A small servo motor's rotor, bearings and position disc all sit on this shaft. Heights are from the motor's mounting face, positive toward the load.
- Load end: 14 h6 up to z = 30; key 5 × 5 × 16 mm centred at z = 20, seated 3 mm deep; M5 thread 8 mm deep. A pushed-on hub must not touch the housing, which ends at z = 3.
- Front bearing: bore 15 mm, z −10.9 to 0.1, fixed both ways. Rear bearing: bore 12 mm, z −53.5 to −45.5.
- Rotor core with end plates: bore 16 mm, z −14.8 to −39, pressed on from the rear.
- Disc hub: bore 6 mm, on the rear end at z = −66.5, held by an M3 screw.
- A fixed ring of 10 mm bore surrounds z −56.5 to −60.9.
- 245 N radial at z = 25, 68 N axial either way, 1.91 N m peak, 5,000 rpm.
- 30,000 a year.

Everything behind the front bearing goes on from the rear, so the diameters climb from that end: 6, 9, 12, 15 and 16 mm, up to a 20 mm collar. The collar stops both the rotor core and the front bearing, and it is the largest diameter, so the shaft turns from slender bar, though about half of it becomes chips.

C45 is strong enough without hardening. The circlip groove in front of the bearing is 14.3 mm across and sees 245 × 25/(π × 14.3³/32) = 21 MPa in bending. Collar and circlip together fix the bearing both ways.

The step from 15 to 14 mm lies at z = 4, so a hub stops 1 mm clear of the housing. Journals are ground about 0.005 mm over the bearing bores, and the core's seat is knurled to 16.04 mm over its crests for a press fit; the model draws it smooth. The 9 mm tail leaves 0.5 mm all round inside the fixed ring.

The model, in build123d:

```python
"""Shaft."""

import math
from build123d import *

LEAD_IN = 0.4
TIGHT = 0.04  # interference on the knurl of the core's seat, which is drawn smooth
JOURNAL_TIGHT = 0.005  # the middle of k5
PILOT_H = 3
FRONT_BEARING, FRONT_BEARING_Z = (15, 35, 11, 21.4), -10.9  # 6202
REAR_BEARING, REAR_BEARING_Z = (12, 28, 8, 17.1), -53.5  # 6001
CLIP_T = 1
CLIP_GROOVE_D, CLIP_GROOVE_W = 14.3, 1.1  # it bears 2.7 kN of thrust toward the rear
SHEET, SHEETS = 0.35, 52
STACK = SHEET * SHEETS
STACK_FRONT_Z = -17.8
STACK_Z = STACK_FRONT_Z - STACK
CORE_BORE = 16
BALANCE_T = 3
SHAFT_D, SHAFT_OUT = 14, 30
SHOULDER_Z = PILOT_H + 1  # a hub that is pushed home stops clear of the pilot
KEY_W, KEY_L, KEY_DEPTH, KEY_Z = 5, 16, 3, 20
END_THREAD_L = 8
COLLAR_D, NECK_D, TAIL_D, STUB_D = 20, 15, 9, 6
TAIL_Z, STUB_Z, STUB_THREAD_L = -60.5, -66.5, 7


def outline(points, plane=Plane.XY):
    """A face through corners (x, y[, radius])."""
    if sum(a[0] * b[1] - a[1] * b[0] for a, b in zip(points, [*points[1:], points[0]])) < 0:
        points = points[::-1]
    with BuildSketch(plane) as sketch:
        Polygon(*[p[:2] for p in points], align=None)
        for x, y, radius in (p for p in points if len(p) == 3):
            fillet(sketch.vertices().sort_by_distance((x, y, 0))[0], radius)
    return sketch.sketch


def section(points):
    """A half section (r, z[, radius]) to revolve about z."""
    return outline(points, Plane.XZ)


LIP_Z = FRONT_BEARING_Z + FRONT_BEARING[2]
CORE_SEAT_Z = (STACK_Z - BALANCE_T - 0.5, STACK_FRONT_Z + BALANCE_T)
REAR_SHOULDER_Z = REAR_BEARING_Z + REAR_BEARING[2]
FRONT_STEPS = [(SHAFT_D, SHAFT_OUT, SHOULDER_Z), (FRONT_BEARING[0] + JOURNAL_TIGHT, SHOULDER_Z, FRONT_BEARING_Z), (COLLAR_D, FRONT_BEARING_Z, CORE_SEAT_Z[1])]
REAR_STEPS = [(STUB_D - 0.01, STUB_Z, TAIL_Z), (TAIL_D, TAIL_Z, REAR_BEARING_Z - 0.5), (REAR_BEARING[0] + JOURNAL_TIGHT, REAR_BEARING_Z - 0.5, REAR_SHOULDER_Z),
              (NECK_D, REAR_SHOULDER_Z, CORE_SEAT_Z[0]), (CORE_BORE + TIGHT, *CORE_SEAT_Z)]
CLIP_GROOVE_Z = LIP_Z + CLIP_T - CLIP_GROOVE_W  # its front flank holds the circlip against the bearing


def stepped(steps):
    """The contour (r, z) of a row of shaft steps, each with its lead-in."""
    return [p for d, a, b in steps for p in ((d / 2 - LEAD_IN / 2, a), (d / 2, a + math.copysign(LEAD_IN, b - a)), (d / 2, b))]


with BuildPart() as shaft:
    revolve(section([(0, SHAFT_OUT), *stepped(FRONT_STEPS), *stepped(REAR_STEPS)[::-1], (0, STUB_Z)]), Axis.Z)
    with BuildSketch(Plane.XZ):
        with Locations((CLIP_GROOVE_D / 2, CLIP_GROOVE_Z)):
            Rectangle(1, CLIP_GROOVE_W, align=Align.MIN)
    revolve(axis=Axis.Z, mode=Mode.SUBTRACT)
    with Locations((0, 0, SHAFT_OUT)):
        CounterSinkHole(2.5, 3, END_THREAD_L + 2, counter_sink_angle=90)  # M5
    with Locations(Pos(0, 0, STUB_Z) * Rot(180, 0, 0)):
        CounterSinkHole(1.5, 1.8, STUB_THREAD_L + 1.5, counter_sink_angle=90)  # M3
    with BuildSketch(Plane.YZ.offset(SHAFT_D / 2 - KEY_DEPTH)):
        with Locations((0, KEY_Z)):
            SlotOverall(KEY_L, KEY_W, rotation=90)
    extrude(amount=KEY_W, mode=Mode.SUBTRACT)

result = shaft.part
```
